Inside an 8 g vibrating toy, a permanently closed two-part housing holds the works. This is the half away from the feet. Datum, mm: x from the centreline, y from the tail, z from the leg frame's face toward the feet.

- LR44 cell, 11.6 x 5.4, on edge across the toy, centre y 11.7, z −0.8.
- Two 0.2 thick spring contacts beside it, each with legs 2.6 to 4.3 either side of the cell's centre. Their solder tags turn in at y 18 to 20, z −3.5 to −5, and must not touch each other. Stop the cell after 0.6 of spring travel.
- Switch 8.5 x 3.7, base at y 20.7, z −0.7.
- Motor, 6 diameter, y 22.7 to 34.7, axis at z 1. Its weight, radius 1.9, spins ahead of it and pulls 0.23 N at 167 Hz.
- Cover half: 9.2 wide inside, rib feet at z 1 at eight stations a side.
- Door screw: 1.7 thread at y 4, z −0.3 to −3.7. It stays in the door, whose underside is at z 3.4 and which swings up about its front edge at y 17.6.
- Outer shell: inner face z −7.3, socket 1.26 at y 30, and three saddle ribs, 1 thick, at y 9.4, 15.1 and 21.6, which follow the housing's underside with 0.03 for cement.
- 300,000 yearly.

Everything that shakes or conducts is located here, so I want one stiff piece that can be welded and cemented: injection-moulded ABS with 1.05 mm walls, which the motor's seat thins to 0.5 mm at the lip by its front end.

The cell decides the depth. Its seat has a radius of 5.9 mm, and a 6.8 mm long opening lets the rim pass 0.1 mm through the floor, whose underside is at z −6.5. That keeps 0.7 mm between the cell and the shell's inner face, and 0.2 mm between its rim and the edge of the saddle at y 9.4.

Two cradles, closed by their like in the cover, hold the motor on crush ridges that it flattens by 0.1 mm. The ridges relax in time, so a drop of glue in the cradles backs them up. The wall ahead has a 4.8 mm opening, 0.5 mm clear of the weight. Dovetail rails 0.45 mm high take each contact's legs, and their crests stop the cell before a spring is overbent.

The screw has a 1.4 mm pilot right through a boss and stub, formed by two pins that meet. The lip reaches z 1 and carries sixteen ridges, 0.3 mm high, that melt into the cover's rib feet. A 1.2 mm dowel enters the shell's socket, the deep well lies in the three saddles, and solvent cement holds both.

The model, in build123d:

```python
"""Chassis. The capsule's half toward the back: seats for cell, contacts, switch and motor, the screw boss, and the ridges that weld it to the belly."""

import functools
import math
from itertools import accumulate
from build123d import *

FACE = 8.4  # the frame's face above the crown
WALL = 1  # of belly and door
RIB = 1
PLAY = 0.1  # a side, between mouldings and round what they hold
RIDGE_W, RIDGE_H, CRUSH = 0.8, 0.3, 0.1  # crush ridges, and how far the motor or the switch flattens them
DRAFT = 1
SHUT_DRAFT = 3  # where the mould's halves slide on each other
CAPSULE = ((0, 0.9), (2, 1.1), (3.7, 1.8), (4.8, 3.1), (5.4, 5.2), (5.6, 9), (5.6, 15), (5.45, 21), (5.15, 27), (4.9, 33), (4.75, 37.6), (4.35, 40), (3.3, 41.5), (1.7, 42.15), (0, 42.3))
SEAM = 3.4  # the door's seat
DOOR_Y = 17.6  # the door's front edge
SCREW_Y = 4
BOSS_W, BOSS_L = 4, 3.6
BORE_D, BORE_DEEP = 1.9, 3.3  # clears the thread; open toward the tail, where the hanging screw swings out
CHUTE_W, CHUTE = 1.6, 0.6  # a slope at the bore's rear edge leads the tip in
PILOT_D, STUB_D, STUB_Z = 1.4, 3.2, -3.4  # the pilot runs right through, in a stub under the chassis
LAP = 1  # the chassis reaches this far into the belly, to the motor's axis
LEAD_IN = 0.3
GUIDE_PITCH = 3.4  # three pairs of ribs, in the door and in the belly, keep the cell upright
GUSSET_Y = 38.4
WELD_W, WELD_H, WELD_L = 0.6, 0.3, 0.9  # energy directors on the chassis's lip, one under each rib of the belly; drawn as moulded
KEEL = -6.5  # underside of the chassis at the cell and switch
SHELF = -3.1  # its underside at the tail and under the motor
RAMP_Y, RAMP_RISE = 23.6, 50  # where it rises from the one to the other, and at what angle
STERN_Y, CHIN_Y, CHINE_X, END_RISE = 3.1, 39.6, 1.7, 45  # where it rises to the tail, the nose and the sides, and at what angle
CHASSIS_WALL, BILGE_R = 1.05, 1.8
CHASSIS_DRAFT = 0.6
CELL_SLOT = 6.8  # length of the opening under the cell's rim
BULKHEAD_W = 3.8  # between cell and switch
CRADLE_Y = (25.4, 30)  # ribs round the motor
SHAFT_GAP_D = 4.8  # the opening in the wall ahead of the motor, 0.5 clear of the weight
DOWEL_Y, DOWEL_D, DOWEL_L = 30, 1.2, 1.5  # chassis to back
DIVIDER_Y = 19.6  # the end of the rib between the two solder tags
RAIL_H, RAIL_IN, RAIL_OUT, RAIL_UNDERCUT = 0.45, 1.55, 2.8, 40  # two dovetail rails for each contact: height, edges from the cell's middle, degrees
CELL_D = 11.6
CELL_H = 5.4
CELL_Y, CELL_Z = 11.7, -0.8
SWITCH_W = 3.7
SWITCH_Y, SWITCH_Z = 20.7, -0.7
MOTOR_D = 6
MOTOR_L = 12
MOTOR_Y = 34.7
CONTACT_Z = LAP
PRONG_OUT = 4.3
PRONG_L = 5.2
ARM_AT = 5.25
TAG_W = 1.5
SCREW_L = 8
SEAT_R = CELL_D / 2 + PLAY
MOTOR_REAR = MOTOR_Y - MOTOR_L
GUIDE_Y = [CELL_Y + k * GUIDE_PITCH for k in (-1, 0, 1)]
BULKHEAD_Y, MOTOR_WALL_Y = DOOR_Y + PLAY + WALL / 2, MOTOR_Y + PLAY + RIB / 2
THROAT_X = CELL_H / 2 + PLAY
CONTACT_X = THROAT_X + RAIL_H + (CONTACT_Z - KEEL) * math.tan(math.radians(DRAFT / 2))
ON_BASE = (Align.CENTER, Align.CENTER, Align.MIN)
FAR = 60  # beyond every piece


def slope(degrees):
    return math.tan(math.radians(degrees))


def outline(half, z, inset=0, width=1, tail=0, nose=0):
    """A smooth, symmetric face at height z: the outline moved in by inset, narrowed to a share of its width, and drawn in at both ends."""
    ring = [Vector(x, y) for x, y in (*half, *((-x, y) for x, y in half[-2:0:-1]))]
    run = [0, *accumulate((b - a).length for a, b in zip(ring, ring[1:] + ring[:1]))]
    rim = Edge.make_spline(ring, periodic=True, parameters=run)
    ring = [p + Vector(0, 0, inset).cross(rim.tangent_at(p)) for p in ring]
    first, last = half[0][1] + inset, half[-1][1] - inset
    stretch = 1 - (tail + nose) / (last - first)
    points = [Vector(p.X * width, first + tail + (p.Y - first) * stretch, z) for p in ring]
    return Face(Wire([Edge.make_spline(points, periodic=True, parameters=run)]))


def half_width(y):
    """Of the capsule's outline."""
    (x0, y0), (x1, y1) = next(pair for pair in zip(CAPSULE, CAPSULE[1:]) if pair[1][1] >= y)
    return x0 + (x1 - x0) * (y - y0) / (y1 - y0)


def drafted(half, levels, ruled=True):
    """An outline carried through levels of (height, inset)."""
    with BuildPart() as body:
        loft([outline(half, z, inset) for z, inset in levels], ruled=ruled)
    return body.part


def cross_rib(y, thickness, tip, root, width=FAR):
    """A drafted rib across the toy, thickness wide at its tip."""
    flare = abs(root - tip) * slope(DRAFT / 2)
    with BuildPart() as rib:
        with BuildSketch(Plane.YZ):
            Polygon((y - thickness / 2, tip), (y + thickness / 2, tip), (y + thickness / 2 + flare, root), (y - thickness / 2 - flare, root), align=None)
        extrude(amount=width / 2, both=True)
    return rib.part


def along_motor(d, start, end):
    with BuildPart() as bore:
        with BuildSketch(Plane((0, start, LAP), z_dir=(0, 1, 0))):
            Circle(d / 2)
        extrude(amount=end - start)
    return bore.part


def cell_seat():
    with BuildPart() as seat:
        with BuildSketch(Plane.YZ):
            with Locations((CELL_Y, CELL_Z)):
                Circle(SEAT_R)
        extrude(amount=CELL_H / 2 + PLAY, both=True)
    return seat.part


def ridge():
    """Section of a crush ridge: its crest is the origin, and its root lies toward +x."""
    with BuildSketch() as section:
        Polygon((0, 0), (RIDGE_H, -RIDGE_W / 2), (RIDGE_H, RIDGE_W / 2), align=None)
    return section.sketch


def motor_ribs(root):
    """Two cradles, each with two crush ridges that grip the can, and the wall ahead of it, from the motor's axis to root."""
    with BuildPart() as seat:
        with BuildSketch(Plane((0, MOTOR_REAR, LAP), z_dir=(0, 1, 0))):
            Circle(MOTOR_D / 2 + PLAY)
            with PolarLocations(MOTOR_D / 2 - CRUSH, 4, 45):
                add(ridge(), mode=Mode.SUBTRACT)
        extrude(amount=MOTOR_L)
    with BuildPart() as ribs:
        for y in CRADLE_Y:
            add(cross_rib(y, RIB, LAP, root))
        add(seat.part, mode=Mode.SUBTRACT)
        add(cross_rib(MOTOR_WALL_Y, RIB, LAP, root))
        add(along_motor(SHAFT_GAP_D, MOTOR_Y - RIB, MOTOR_Y + 2 * RIB), mode=Mode.SUBTRACT)
    return ribs.part


def chassis_inset(z):
    return WALL + PLAY + (LAP - z) * slope(CHASSIS_DRAFT)


@functools.cache
def hull(wall=0):
    """The chassis from outside, a shallow tray with a deep well for cell and switch; with wall, the room inside it."""
    keel, shelf, rise = KEEL + wall, SHELF + wall, slope(END_RISE)
    stern, chin, chine = (v - way * wall * slope(END_RISE / 2) for v, way in ((STERN_Y, -1), (CHIN_Y, 1), (CHINE_X, 1)))
    ramp = RAMP_Y - wall * slope(RAMP_RISE / 2)
    width = 2 * (max(x for x, _ in CAPSULE) - WALL - wall)
    with BuildPart() as well:
        with Locations((0, CELL_Y, CELL_Z)):
            Cylinder(SEAT_R + CHASSIS_WALL - wall, width, rotation=(0, 90, 0))
        fillet(well.edges().filter_by(GeomType.CIRCLE), BILGE_R - wall)
        with BuildSketch(Plane.YZ):
            Polygon((CELL_Y, keel), (ramp, keel), (ramp + FACE / slope(RAMP_RISE), keel + FACE), (CELL_Y, keel + FACE), align=None)
        extrude(amount=FAR, both=True)
        with BuildSketch(Plane.XZ):
            with Locations((0, keel)):
                RectangleRounded(width, FAR, BILGE_R - wall, align=(Align.CENTER, Align.MIN))
        extrude(amount=-FAR, mode=Mode.INTERSECT)
    with BuildPart() as body:
        with BuildSketch(Plane.YZ):
            Polygon((stern - FACE, shelf + FACE * rise), (stern, shelf), (chin, shelf), (chin + FACE, shelf + FACE * rise), align=None)
        extrude(amount=FAR, both=True)
        with BuildSketch(Plane.XZ):
            Polygon((-chine - FACE, shelf + FACE * rise), (-chine, shelf), (chine, shelf), (chine + FACE, shelf + FACE * rise), align=None)
        extrude(amount=-FAR, mode=Mode.INTERSECT)
        add(well)
        lip = [(LAP, chassis_inset(LAP) + wall)] if wall else [(LAP, chassis_inset(LAP) + LEAD_IN / 2), (LAP - LEAD_IN, chassis_inset(LAP - LEAD_IN))]
        add(drafted(CAPSULE, [*lip, (KEEL - WALL, chassis_inset(KEEL - WALL) + wall)]), mode=Mode.INTERSECT)
    return body.part


def switch_notch():
    with BuildPart() as notch:
        with BuildSketch(Plane.YZ):
            half, flare = SWITCH_W / 2 + PLAY, (LAP - SWITCH_Z) * slope(SHUT_DRAFT)
            Polygon((SWITCH_Y - half, SWITCH_Z), (SWITCH_Y + half, SWITCH_Z), (SWITCH_Y + half + flare, LAP), (SWITCH_Y - half - flare, LAP), align=None)
        extrude(amount=FAR, both=True)
    return notch.part


def cell_slot():
    with BuildPart() as slot:
        with BuildSketch(Plane.XY.offset(KEEL)):
            with Locations((0, CELL_Y)):
                Rectangle(CELL_H + 2 * PLAY, CELL_SLOT)
        extrude(amount=CHASSIS_WALL)
    return slot.part


def contact_plane(side):
    """The back of a contact, which leans with the wall's draft: x runs down the leaf from the bar's lower edge, z toward the cell."""
    lean = slope(DRAFT / 2)
    return Plane((side * CONTACT_X, CELL_Y, CONTACT_Z), x_dir=(-side * lean, 0, -1), z_dir=(-side, 0, lean))


def contact_seats():
    """For each contact two dovetail rails, and beside each a land for a leg. The rails' crests stop the cell before a leaf is overbent."""
    with BuildPart() as seat:
        for down in (-PLAY, CONTACT_Z - KEEL):
            grow = (down - PRONG_L) * slope(DRAFT * 2 / 3)
            inner, outer, land = RAIL_IN - grow, RAIL_OUT + grow, PRONG_OUT + 2 * PLAY + grow
            with BuildSketch(Plane.YZ.offset(down)):
                Polygon((inner, -WALL), (land, -WALL), (land, 0), (outer - RAIL_H * slope(RAIL_UNDERCUT), 0), (outer, RAIL_H), (inner, RAIL_H), align=None)
        mirror(loft(ruled=True), Plane.XZ)
    return [contact_plane(side) * seat.part for side in (1, -1)]


with BuildPart() as ribs:
    add(motor_ribs(KEEL))
    add(cross_rib(BULKHEAD_Y, RIB, LAP, KEEL, BULKHEAD_W))
    with BuildSketch(Plane.XY.offset(CONTACT_Z - ARM_AT + TAG_W / 2 - PLAY)):  # parts the two tags
        with Locations((0, BULKHEAD_Y)):
            Rectangle(RIB, DIVIDER_Y - BULKHEAD_Y, align=(Align.CENTER, Align.MIN))
    extrude(amount=KEEL, taper=-DRAFT / 2)
    add(contact_seats())
    add(hull(WALL / 2), mode=Mode.INTERSECT)
with BuildPart() as chassis:
    add(hull())
    add(hull(CHASSIS_WALL), mode=Mode.SUBTRACT)
    add(along_motor(MOTOR_D + 2 * PLAY, MOTOR_REAR, MOTOR_Y + PLAY), mode=Mode.SUBTRACT)
    add(ribs)
    add(switch_notch(), mode=Mode.SUBTRACT)
    add(cell_seat(), mode=Mode.SUBTRACT)
    with BuildSketch(Plane.XY.offset(SEAM)):
        with Locations((0, SCREW_Y)):
            SlotOverall(BOSS_W, BOSS_L)
    extrude(amount=SHELF + CHASSIS_WALL - SEAM, taper=-DRAFT / 2)
    with BuildSketch(Plane.XY.offset(STUB_Z)):
        with Locations((0, SCREW_Y)):
            Circle(STUB_D / 2)
    extrude(amount=SHELF + CHASSIS_WALL - STUB_Z, taper=-DRAFT)
    with BuildSketch(Plane.XY.offset(SEAM - BORE_DEEP)):
        with Locations((0, SCREW_Y)):
            Circle(BORE_D / 2)
    extrude(amount=BORE_DEEP, taper=-DRAFT / 2, mode=Mode.SUBTRACT)
    with BuildSketch(Plane.XY.offset(LAP)):
        with Locations((0, SCREW_Y)):
            Rectangle(BORE_D, BOSS_L, align=(Align.CENTER, Align.MAX))
    extrude(amount=SEAM, taper=-DRAFT, mode=Mode.SUBTRACT)
    with Locations((0, SCREW_Y, SEAM - BORE_DEEP)):
        CounterSinkHole(PILOT_D / 2, BORE_D / 2, SCREW_L, 60)
    with BuildSketch(Plane.YZ):
        rear, floor = SCREW_Y - BORE_D / 2, SEAM - BORE_DEEP - PLAY
        Polygon((rear - CHUTE, LAP), (rear + CHUTE, floor), (rear + CHUTE, LAP), align=None)
    extrude(amount=CHUTE_W / 2, both=True, mode=Mode.SUBTRACT)
    add(cell_slot(), mode=Mode.SUBTRACT)
    with Locations((0, DOWEL_Y, SHELF - DOWEL_L)):
        Cylinder(DOWEL_D / 2, DOWEL_L + CHASSIS_WALL / 2, align=ON_BASE)
    chamfer([e for e in chassis.edges().filter_by(GeomType.CIRCLE) if abs(e.radius - DOWEL_D / 2) < 1e-6 and e.center().Z < SHELF - PLAY], DOWEL_D / 5)
    for y in (*GUIDE_Y, BULKHEAD_Y, *CRADLE_Y, MOTOR_WALL_Y, GUSSET_Y):
        with BuildSketch(Plane.XZ.offset(-y)):
            with GridLocations(2 * (half_width(y) - chassis_inset(LAP)) - WALL, 0, 2, 1):
                Polygon((-WELD_W / 2, LAP), (WELD_W / 2, LAP), (0, LAP + WELD_H), align=None)
        extrude(amount=WELD_L / 2, both=True)

result = chassis.part
```
